- Carries a servo motor on its machine and holds the shaft's front bearing. Datum: mounting face; distances run backward.
- Machine side: 80 mm square, 70 h7 spigot 3 mm high, four M5 bolts on a 90 mm circle.
- Motor body: starts at 9.5, bore 76.33 mm, M4 threads on an 84 mm circle at 31° and every 90° on, anticlockwise from the horizontal as seen from behind. This joint must hold out water jets.
- Bearing: 42 mm across, from 4.5 to 16.5, free to slide. A wave washer, 41.6 mm across and 2 mm high, pushes it backward with 75 N.
- Shaft: 20 mm. In front of the bearing, leave space for a 20 x 30 x 4 mm seal, flush with the spigot's face.
- Load: 543 N across at the bearing.
- Behind 14.5, stay inside a 48.6 mm circle; the winding is outside it. End before 16.5, where the winding steps in to 43.2 mm.
- Tooling opens in a straight line. 60,000 a year.

Sixty thousand a year with ribs and pockets on both faces suits a die casting, in A380, with 0.5 mm left where it is turned.

The plate is 8 mm thick, with a 1.5 mm pad behind it that meets the body and leaves the M5 heads free. The M4 heads sink into pockets 5.5 mm deep and 8.6 wide, which break out at the plate's edge; 4 mm of metal stays under them.

A 76.31 mm pilot, 4.5 mm long, centres the flange in the body. Its groove, 74.4 mm at the root, squeezes a 1.2 mm O-ring by 20%. The bearing seat is 42.02 mm, so the outer ring can slide under the washer. Its boss is 48 mm across and ends at 15.5, inside the winding. Eight ribs tie boss to pilot.

The seal's recess is 30 mm across and 4 deep, round a 24 mm hole. It leaves a 1.5 mm web in front of the washer.

The model, in CadQuery:

```python
"""Front flange."""

import math
import cadquery as cq

FLANGE = 80
FLANGE_R = 5
PLATE = 8
SPIGOT_D, SPIGOT_H = 70, 3
BOLT_CIRCLE, BOLT_HOLE = 90, 6
RECESS_D, RECESS_FLOOR = 30, 1  # takes the 20 x 30 x 4 oil seal of the sealed version
SHAFT_HOLE = 24
LOBE, LOBE_R, RELIEF_R = 26.3, 3.5, 6.5
FRAME_AT = 9.5
TIE_R = 42
TIE_ANGLE = 31
TIE_HOLE = 4.5
POCKET_W, POCKET_DEPTH = 8.6, 5.5
COVER_SCREW_ANGLE = 90 - TIE_ANGLE
CHAMFER = 0.4
STOCK = 0.5  # on cast faces that are turned
CAST_DRAFT = 1.5
CORE_DRAFT = 3
CAST_R = 1
STATOR_D = 76.4
SHRINK = 0.07  # the motor body's bore is this much smaller than the stator, which is shrunk into it
FRAME_BORE = STATOR_D - SHRINK
PILOT_D, PILOT_L, PILOT_BORE, PILOT_CHAMFER, PILOT_RIB_L = FRAME_BORE - 0.02, 4.5, 69.4, 0.3, 3.5  # PILOT_RIB_L: the ribs inside stop short of the pilot's end
ORING_ROOT = 74.4
ORING_GROOVE = 1.6
ORING_IN = 1.4
FRONT_BEARING = (20, 42, 12, 27, 6.35)  # 6004: bore, outside, width, inner ring, ball
SEAT_PLAY = 0.02
WASHER_AT = 2.5
FRONT_BOSS_D, FRONT_BOSS_END = 48, 15.5


def polar(radius, angle):
    return radius * math.cos(math.radians(angle)), radius * math.sin(math.radians(angle))


def circle_of(radius, count, first):
    return [polar(radius, first + k * 360 / count) for k in range(count)]


def revolved(corners):
    """Corners (radius, z) revolved about z."""
    return cq.Workplane("XZ").polyline(corners).close().revolve(360, (0, 0, 0), (0, 1, 0))


def facing_down(z):
    return cq.Workplane(cq.Plane(origin=(0, 0, z), xDir=(1, 0, 0), normal=(0, 0, -1)))


TIE_SPOTS = circle_of(TIE_R, 4, TIE_ANGLE)
BOLT_SPOTS = circle_of(BOLT_CIRCLE / 2, 4, 45)


def body_outline(inset=0):
    """The square with its corners relieved for the mounting bolts."""
    side, lobe = FLANGE / 2 - inset, LOBE - inset
    corners = [
        (side, lobe), (lobe, lobe), (lobe, side),
        (-lobe, side), (-lobe, lobe), (-side, lobe),
        (-side, -lobe), (-lobe, -lobe), (-lobe, -side),
        (lobe, -side), (lobe, -lobe), (side, -lobe),
    ]
    return (
        cq.Sketch()
        .face(cq.Wire.makePolygon([cq.Vector(x, y, 0) for x, y in corners], close=True))
        .vertices("not (<X or >X or <Y or >Y)")
        .fillet(RELIEF_R + inset)
        .reset()
        .vertices("<X or >X or <Y or >Y")
        .fillet(LOBE_R - inset)
        .reset()
    )


def ribbed_pockets(inner, outer, count, rib=2.5):
    """Ring sectors between radial ribs, the first rib on +x."""
    return (
        cq.Sketch()
        .circle(outer)
        .circle(inner, mode="s")
        .parray(outer / 2, 0, 360, count)
        .rect(outer + 2, rib, mode="s")
        .reset()
        .vertices()
        .fillet(2)
        .reset()
    )


def pilot_profile():
    """(radius, distance from the frame's end) along a pilot with its O-ring groove and lead-in."""
    r, root, near, far = PILOT_D / 2, ORING_ROOT / 2, ORING_IN - ORING_GROOVE / 2, ORING_IN + ORING_GROOVE / 2
    return [(r, 0), (r, near), (root, near), (root, far), (r, far), (r, PILOT_L - PILOT_CHAMFER), (r - PILOT_CHAMFER, PILOT_L)]


pilot_end, rib_end = FRAME_AT + PILOT_L, FRAME_AT + PILOT_RIB_L
seat, hole, recess, spigot = (FRONT_BEARING[1] + SEAT_PLAY) / 2, SHAFT_HOLE / 2, RECESS_D / 2, SPIGOT_D / 2

# plate and body
plate = cq.Sketch().rect(FLANGE, FLANGE).vertices().fillet(FLANGE_R).reset()
flange = facing_down(PLATE).placeSketch(plate).extrude(PLATE, taper=CAST_DRAFT)
flange = flange.union(
    cq.Workplane("XY", origin=(0, 0, PLATE)).placeSketch(body_outline(0.1)).extrude(FRAME_AT - PLATE, taper=CORE_DRAFT)
)

# the pockets for the flange screws, open to the plate's edge
x, y = TIE_SPOTS[0]
screw_pocket = (
    cq.Workplane("XY", origin=(0, 0, -STOCK))
    .center(x + POCKET_W / 2, y)
    .slot2D(2 * POCKET_W, POCKET_W)
    .extrude(POCKET_DEPTH + STOCK, taper=CORE_DRAFT)
)
for k in range(4):
    flange = flange.cut(screw_pocket.rotate((0, 0, 0), (0, 0, 1), k * 90))

# spigot, pilot and bearing boss
flange = flange.union(revolved([(0, -SPIGOT_H), (spigot - CHAMFER, -SPIGOT_H), (spigot, CHAMFER - SPIGOT_H), (spigot, 0), (0, 0)]))
flange = flange.union(revolved([
    (0, FRAME_AT), *[(r, FRAME_AT + z) for r, z in pilot_profile()], (PILOT_BORE / 2 + 0.5, pilot_end),
    (PILOT_BORE / 2, rib_end), (FRONT_BOSS_D / 2, rib_end), (FRONT_BOSS_D / 2 - 0.2, FRONT_BOSS_END), (0, FRONT_BOSS_END),
]))

# cored pockets between the ribs
cores = (
    cq.Workplane("XY")
    .placeSketch(ribbed_pockets(FRONT_BOSS_D / 2, PILOT_BORE / 2, 8))
    .extrude(rib_end - STOCK, taper=CORE_DRAFT)
    .faces(">Z")
    .edges()
    .fillet(CAST_R)
    .rotate((0, 0, 0), (1, 0, 0), 180)
    .rotate((0, 0, 0), (0, 0, 1), 22.5)
    .translate((0, 0, rib_end))
)
flange = flange.cut(cores)

for x, y in circle_of(TIE_R, 4, COVER_SCREW_ANGLE):
    flange = flange.cut(cq.Solid.makeCone(1.6, 2, 7, cq.Vector(x, y, FRAME_AT + STOCK - 7)))  # cores out the plain lobes

# seal recess, shaft hole and bearing seat
flange = flange.cut(revolved([
    (0, -SPIGOT_H), (recess + CHAMFER, -SPIGOT_H), (recess, CHAMFER - SPIGOT_H), (recess, RECESS_FLOOR), (hole, RECESS_FLOOR), (hole, WASHER_AT), (seat, WASHER_AT),
    (seat, FRONT_BOSS_END - CHAMFER), (seat + CHAMFER, FRONT_BOSS_END), (0, FRONT_BOSS_END),
]))

# mounting bolts and flange screws
flange = flange.copyWorkplane(facing_down(0)).pushPoints(BOLT_SPOTS).cskHole(BOLT_HOLE, BOLT_HOLE + 0.6, 90)
flange = flange.copyWorkplane(cq.Workplane("XY", origin=(0, 0, FRONT_BOSS_END))).pushPoints(TIE_SPOTS).hole(TIE_HOLE)

result = flange
```
